The steel lever of a gas valve has sharp laser-cut edges and is cold in winter. It needs a cover for the hand that stays on for life and shows from afar which way the lever points.

- Lever: flat strip 18 x 3 mm with a round end of 9 mm radius, 116 mm from the pivot. It is straight from 32 mm outward; nearer the pivot it bends, so that its underside lies 13 mm higher here than at the pivot.
- Pull of the hand: up to 69 N sideways near the end, a few times a year.
- Free height under the strip: 35 mm, of which the hand needs 30.
- Outdoors, -20 to 60 °C, in sun and rain. On the hottest mains the steel may reach about 120 °C just beyond the bends.
- Yearly need: 3,000.

I mould PVDF, a tough weatherproof plastic, straight onto the lever. It closes round the strip's end and shrinks onto it, so it needs no glue or screw. Its resistance to being pulled off is still to be tested, also at 120 °C, where the plastic has expanded more than the steel and holds less tightly. Blue colour makes the lever's position visible.

The cover starts 34 mm from the pivot. There the strip is already straight, and the mould can shut on a plain flat section. The wall is 1.5 mm on every side, which gives an outside of 21 x 6 mm with 2 mm rounds for the palm. These leave 1.3 mm over the strip's sharp edges. Even walls cool evenly. Underneath, about 33 mm stays free for the hand.

Heat is the weak point. PVC softens at around 80 °C, so it would miss the 120 °C of the hottest mains by 40; PVDF serves up to about 150 °C. It costs more, but 3,000 grips of 10 g take only 30 kg a year. Every lever gets it, so that no PVC grip can end up on a hot main. That saves the grip, not the hand: through 1.5 mm of plastic the surface near the bends still gets hotter than 100 °C and burns bare skin. On such mains the lever must be worked with heat-proof gloves, and a hot-surface sign beside it must say so. I ask the valve's designer to pack one with every valve: a yellow enamelled steel plate of 50 x 80 mm with the hot-surface symbol and the words "Wear heat-proof gloves". On a hot main the fitter ties it with steel wire to the pipe between main and valve, clear of the lever. On mains for cool air the grip serves well.

The model, in FreeCAD, gives the grip's shape:

```python
"""Grip. The origin is on the pivot's axis, level with the lever's underside there; x runs along the lever, z away from the valve."""

import FreeCAD as App
import Part
from FreeCAD import Vector

LEVER_T, LEVER_W, LEVER_L, CRANK_H = 3, 18, 116, 13
GRIP_Z, GRIP_WALL = 34, 1.5  # PVDF, moulded onto the lever


def round_ended_bar(length, width, thickness):
    """Lies along x from GRIP_Z, centred on the lever's thickness, with its far end round."""
    half = width / 2
    z = CRANK_H + LEVER_T / 2 - thickness / 2
    x = GRIP_Z + length - half
    start_low, start_high = Vector(GRIP_Z, -half, z), Vector(GRIP_Z, half, z)
    end_low, end_high = Vector(x, -half, z), Vector(x, half, z)
    outline = Part.Wire([
        Part.LineSegment(start_low, end_low).toShape(),
        Part.Arc(end_low, Vector(x + half, 0, z), end_high).toShape(),
        Part.LineSegment(end_high, start_high).toShape(),
        Part.LineSegment(start_high, start_low).toShape(),
    ])
    return Part.Face(outline).extrude(Vector(0, 0, thickness))


width, length = LEVER_W + 2 * GRIP_WALL, LEVER_L + GRIP_WALL - GRIP_Z
grip = round_ended_bar(length, width, LEVER_T + 2 * GRIP_WALL)

# top and bottom edges, except those at the open end
rims = [e for e in grip.Edges
        if e.BoundBox.ZLength < 0.01 and e.CenterOfMass.x > GRIP_Z + 1]
grip = grip.makeFillet(2, rims)
grip = grip.cut(round_ended_bar(LEVER_L - GRIP_Z, LEVER_W, LEVER_T))

result = grip
Part.show(result)
```
